A busbar current transformer needs a magnetic path round its bar. This part is that path, and 120 turns of wire are wound over it.
- Supports 2.65 V at 50 Hz across the 120 turns, at 0.8 T or less.
- Must saturate (near 2 T) below five times that voltage, to protect the meter.
- Tape and wire add 1.9 mm on every face.
- Wound, it must clear a window tunnel whose corners reach 32.8 mm from the axis, and fit inside a cavity that narrows to 40.6 mm radius at its ends.
- The cavity is 49.6 mm long; foam needs at least 1.2 mm at each end.
- The winding machine turns the part on three rollers.
- No joint gaps: the magnetising current must stay under 0.7% of 600 A.
- 50,000 a year.

Three rollers call for a round ring, and the ban on gaps calls for a continuous one. Grain-oriented strip wound on a mandrel gives both, with the flux running along the steel's easy direction. The end is welded, then the ring is annealed to undo the strain of winding and dipped in varnish.

At 0.8 T the voltage needs 2.65 / (4.44 x 50 x 120 x 0.8) = 124 mm². Saturation below five times sets a ceiling of about 249 mm².

Radial room is scarce and length is not, so the section is thin and wide: 3.4 x 43 mm, or 146 mm². About 95% of that is steel, the rest being coating and air between the layers of strip: 139 mm², at 0.72 T. The 70 mm bore leaves 33.1 mm of radius inside the finished coil, 0.3 mm clear of the tunnel's corners. Outside, the coil reaches 40.3 mm, which leaves 0.3 mm at the ends.

The edges are broken by 0.3 mm so that they do not cut the tape.

The part in CadQuery (millimetres):

```python
"""Core."""

import cadquery as cq

CORE_BORE, CORE_T, CORE_W, CORE_EDGE = 70, 3.4, 43, 0.3  # the ring's bore, build, strip width and broken edges
build = 0

form = (
    cq.Workplane("XY")
    .workplane(offset=-(CORE_W / 2 + build))
    .circle(CORE_BORE / 2 + CORE_T + build)
    .circle(CORE_BORE / 2 - build)
    .extrude(CORE_W + 2 * build)
    .edges("%CIRCLE")
    .fillet(CORE_EDGE + build)
)

result = form
```
